Under the bed of a fabric cutter, a suction funnel gathers smoke and scraps. This is its front wall, with the way out for the scrap drawer.

Heights are from the cabinet's floor sheet, widths from the middle:
- Side sheets slope from 154 mm high at ±190 mm to 391 mm high at ±900 mm. Their front edges end on this wall.
- Upright guides, 160 mm high, end on it at ±213 mm.
- A drawer 420 mm wide and 125 mm high slides out through it on the floor.
- Two cross members lie against its front face, at 334 to 414 mm and at 416 to 446 mm, and are welded to it. The lower one is part of the frame; the upper one is held by this wall alone and bears part of the conveyor mesh, about 50 N with its own weight. Suction must be closed off up to the top of the upper one.
- Suction is about 70 Pa.
- 200 needed a year.

This wall has to seal, to let a drawer through and to carry the upper cross member. Over its 0.4 m², 70 Pa presses with 28 N into the funnel, and the weld to the lower cross member holds it near the top. The upper one's 50 N hang about 11 mm in front of the sheet: 550 N mm over a width of 1.8 m, which bends it with little more than 1 MPa. A flat 1.2 mm DC01 sheet is enough, cut by laser in one outline without folds, then welded in and powder coated with the base.

The lower edge follows the sloping sheets but runs 10 to 20 mm below them, so each slope ends against metal and can be welded and sealed along its length. The leg that stands on the floor is 500 mm wide and reaches 37 mm past each drawer guide, for the same reason. The top edge is level with the upper cross member at 446 mm.

The drawer opening is 426 x 128 mm. That leaves 3 mm at each side and above, enough for a folded and painted drawer, while little air leaks past.

The part in CadQuery (millimetres):

```python
"""Funnel front, drawn flat: y is the height over the ground, with the top of the floor sheet at 186.2, and z points to the front."""

import cadquery as cq

SHEET = 1.2
BAY, POST = 900, 80  # half the clear width between the sides
BASE_Z = 105
BASE_TOP = 620
FLOOR_Z, HEAD_RAIL_Z = BASE_Z + POST, 520
ROOF_Z = HEAD_RAIL_Z + POST
MESH_T = 1.5
IDLE_D = 50
TENSION_Z = 668.5
WEAR_T = 10
RETURN_Z = TENSION_Z - IDLE_D / 2 - MESH_T - WEAR_T
FUNNEL_TOP = BASE_TOP + 16
FUNNEL = [(BAY, FUNNEL_TOP), (BAY, 577), (190, 340), (190, 316)]
DRAWER = (420, 1240, 125)
DRAWER_PLAY = 3
DUCT_D = 150
DUCT_Z = 425

drawer = True

floor, leg = FLOOR_Z + SHEET, DRAWER[0] / 2 + 40
half = [(leg, floor), (leg, FUNNEL[2][1]), (BAY, FUNNEL[1][1] - 10), (BAY, RETURN_Z if drawer else ROOF_Z)]

part = cq.Workplane("XY").polyline(half + [(-x, z) for x, z in half[::-1]]).close().extrude(SHEET)
if drawer:
    opening = (
        cq.Workplane("XY", origin=(0, floor, 0))
        .box(DRAWER[0] + 2 * DRAWER_PLAY, DRAWER[2] + DRAWER_PLAY, SHEET, centered=(True, False, False))
    )
else:
    opening = cq.Workplane("XY", origin=(0, DUCT_Z, 0)).circle(DUCT_D / 2 - 3).extrude(SHEET)

result = part.cut(opening)
```
